If a robot's shoulder drive runs away, this piece must stop the arm, spoil itself and save the reducer.

It lies on the arm in a flat-floored seat with an M6 thread in the floor, which is the datum. The seat's end wall, flat over 30 mm, is 20 behind the thread. A cast iron lug on the next link must meet the piece 20 ahead of it, 120 from the shoulder axis. The lug is as wide as the wall, but its R3 corners leave only 24 mm of it flat. It starts 5 above the floor. The next link sweeps past 19 above the floor.

With the drive at its peak and the arm's weight added, the lug pushes with 16 kN; that must leave no damage. A runaway brings 159 J, and the force should stay near 25 kN. A fitter should see the damage and change the piece in minutes. Two per robot, 600 a year.

The force has to lie between 16 and about 25 kN, so I want a material that flows steadily: PA6, at about 70 MPa. A sawn bar gives the shape directly.

The block is 40 mm long, from wall to lug, and 30 mm wide, to bear fully on the wall. At 17 mm high it clears the passing link by 2 mm and meets the lug over 12 mm. The lug's flat starts to sink in at 24×12×70 = 20 kN; 3 mm on, with its corners buried, the force is 30×12×70 = 25 kN. At 16 kN the flat presses with 56 MPa, which leaves no damage. The section through the screw hole is 343 mm², so 16 kN gives 47 MPa there, and that section flows at about 24 kN. The 159 J then crush it by 8 to 9 mm, with the drive cut and the arm's weight still pushing. If the drive keeps pushing at its peak, only 8 to 9 kN are left to slow the arm, which then needs 17 to 20 mm. But after 15 mm the lug meets the screw's head, with 20 to 40 J still to take up, and the force rises over 25 kN while the screw bends. So the drive must be cut within the first 11 mm: these take up 11×8 = 88 J, and the other 71 J, at about 20 kN without the drive, need under 4 mm more. A bent screw is renewed with the block.

The wall takes the blow, and the screw only keeps the block in place. Polyamide creeps under a screw head, so the hole is 8.9 mm, for a steel sleeve of 9 mm to be pressed in. An 11 mm counterbore, 7.3 mm deep, sinks the M6 head and leaves the 10 mm sleeve 0.3 mm proud, so the screw clamps steel.

The model, in build123d:

```python
"""J2 stop block."""

import math
from functools import cache
from typing import NamedTuple
from build123d import *

RANGES = {"J1": (-165, 165), "J2": (-85, 145), "J3": (-150, 75), "J4": (-170, 170), "J5": (-120, 120), "J6": (-360, 360)}
OVERRUN = 3  # degrees from the end of a range to its stop at J2 and J3; J1 has 4.5, and the controller alone limits J4 to J6
STOCK = 2  # on cast faces that are machined
LEAD_IN = 0.5
PITCH = {3: 0.5, 4: 0.7, 5: 0.8, 6: 1, 8: 1.25, 10: 1.5, 12: 1.75, 16: 2, 32: 1.5}  # M32 is the conduit thread of IEC 60423
CLEAR = {3: 3.4, 4: 4.5, 5: 5.5, 6: 6.6, 8: 9, 10: 11}
SINK = {3: 6, 4: 8, 5: 10, 6: 11}  # counterbores
CENTRE = [(0, 0)]


class Holes(NamedTuple):
    """Round cuts along an axis, from start to end. kind: drill (through), blind, tap, tap through, ream, sink (flat-bottomed), bore, fit (H7,
    with a lead-in) or face."""
    axis: str
    points: list
    start: float
    end: float
    d: float
    kind: str = "drill"


def polar(r, degrees, centre=(0, 0)):
    return centre[0] + r * math.cos(math.radians(degrees)), centre[1] + r * math.sin(math.radians(degrees))


def moved(points, by):
    return [(a + by[0], b + by[1], *rest) for a, b, *rest in points]


def turned_by(points, degrees):
    return [polar(math.hypot(a, b), math.degrees(math.atan2(b, a)) + degrees) for a, b in points]


ARM_BACK = -98


class Stop(NamedTuple):
    """Two polyamide blocks on the back of the upper arm, which meet lugs of the next link. Each lies in a milled seat whose end wall takes the blow, so
    that its one screw, which clamps a steel sleeve, only keeps it there. The first block points clockwise about the joint, the second anticlockwise."""
    centre: tuple  # the joint, on the arm
    r: float  # to the middle of a block
    turns: tuple  # where the two lie
    swing: tuple  # of the arm, seen from the next link
    block: tuple  # length, width, thickness
    screw: tuple  # size, length

    def point(self, k, outward, ahead, centre=None):
        """From the middle of a block; with the joint's centre on the next link, from where the block meets its lug."""
        way = (-1, 1)[k]
        turn = self.turns[k] + (self.swing[k] + way * OVERRUN if centre else 0)
        return moved(turned_by([(self.r + outward, way * ahead)], turn), centre or self.centre)[0]

    def seat(self, k):
        length, width, _ = self.block
        side, root, tip = width / 2, SEAT_R - length / 2, length / 2 + SEAT_RUN
        return [(*self.point(k, *at), SEAT_R) for at in ((-side, root), (side, root), (side, tip), (-side, tip))][::(-1, 1)[k]]

    def rib(self, first, ahead, centre=None):
        """The outline of a curved rib from one block to the other, anticlockwise from the first; ahead: to the middles of its round corners."""
        side, middle = self.block[1] / 2 - RIB_CORNER, centre or self.centre
        inner, outer = (math.hypot(self.r + way * side, ahead) + way * RIB_CORNER - 0.2 for way in (-1, 1))
        corners = [[(*self.point(k, way * side, ahead, centre), RIB_CORNER) for k in (first, 1 - first)] for way in (-1, 1)]
        return [corners[1][0], (*middle, outer), corners[1][1], corners[0][1], (*middle, -inner), corners[0][0]]

    @property
    def taps(self):
        size, length = self.screw
        return Holes("y", [self.point(k, 0, 0) for k in (0, 1)], STOP_FLOOR, STOP_FLOOR - (length - self.limiter[2] + 2.5), size, "tap")

    @property
    def limiter(self):
        """The sleeve: bore, outside, length."""
        return CLEAR[self.screw[0]], self.screw[0] + 2 * LIMITER_WALL, self.block[2] - self.screw[0] - 1

    @property
    def hole(self):
        return Holes("z", CENTRE, self.block[2], 0, self.limiter[1] - LIMITER_GRIP)

    @property
    def sink(self):
        return Holes("z", CENTRE, self.block[2], self.limiter[2] - LIMITER_PROUD, SINK[self.screw[0]], "sink")


STOP_FLOOR = ARM_BACK - STOCK
SEAT_R = 3.1
SEAT_RUN = 12
RIB_CORNER = 3
LIMITER_WALL, LIMITER_GRIP, LIMITER_PROUD = 1.5, 0.1, 0.3  # round the screw; interference in the block; over the counterbore's floor
J2_STOP = Stop((0, 0), 120, (60, 120), (-RANGES["J2"][1], -RANGES["J2"][0]), (40, 30, 17), (6, 25))


def lift(axis, point, level):
    """A point of a view along the axis, at that level."""
    a, b = point[:2]
    return Vector({"x": (level, a, b), "y": (a, level, b), "z": (a, b, level)}[axis])


def spun(profile, axis="z", at=(0, 0)):
    """A profile of (radius, level) or (radius, level, corner radius), revolved about the axis."""
    centre, along, outward = lift(axis, at, 0), lift(axis, (0, 0), 1), lift(axis, (0, 1) if axis == "y" else (1, 0), 0)
    with BuildPart() as body:
        with BuildSketch(Plane(centre, outward, outward.cross(along))):
            Polygon(*(corner[:2] for corner in profile), align=None)
            for r, level, radius in (corner for corner in profile if len(corner) > 2):
                fillet(vertices().sort_by_distance((r, level))[0], radius)
        revolve(axis=Axis(centre, along))
    return body.solid()


def core_drill(d):
    return round(d - PITCH[d], 1)


def drilled_depth(holes):
    """How deep the drill goes at its full diameter."""
    depth = abs(holes.end - holes.start)
    return depth + {"tap": 2 * PITCH.get(holes.d, 0), "ream": 1}.get(holes.kind, 0)


def cutters(*patterns):
    """The metal that each pattern of holes takes away."""
    solids = []
    for h in patterns:
        r, depth, way = h.d / 2, abs(h.end - h.start), math.copysign(1, h.end - h.start)
        mouth = [(r + LEAD_IN, -0.6), (r + LEAD_IN, 0), (r, LEAD_IN)] if h.kind.startswith("fit") else [(r, -0.6)]
        if h.kind in ("tap", "ream"):
            pilot = core_drill(h.d) / 2 if h.kind == "tap" else round(r, 1) - 0.1
            floor = [(r, depth), (pilot, depth), (pilot, drilled_depth(h)), (0, drilled_depth(h) + 0.36 * pilot)]
        elif h.kind == "blind":
            floor = [(r, depth), (0, depth + 0.36 * r)]
        else:
            depth += 0.6 * (h.kind == "drill" or "through" in h.kind)
            floor = [(r, depth), (0, depth)]
        solids += [spun([(a, h.start + way * b) for a, b in [(0, -0.6), *mouth, *floor]], h.axis, at) for at in h.points]
    return solids


def cut_holes(*features):
    """Cuts the features of one or more set-ups from the piece being built, one after the other."""
    for feature in features:
        for holes in feature.values() if isinstance(feature, dict) else [feature]:
            add(cutters(holes), mode=Mode.SUBTRACT)


def stop_block(stop):
    with BuildPart() as block:
        Box(*stop.block, align=(Align.CENTER, Align.CENTER, Align.MIN))
        cut_holes(stop.hole, stop.sink)
    return block.part


@cache
def make_j2_stop_block():
    return stop_block(J2_STOP)


result = make_j2_stop_block()
```
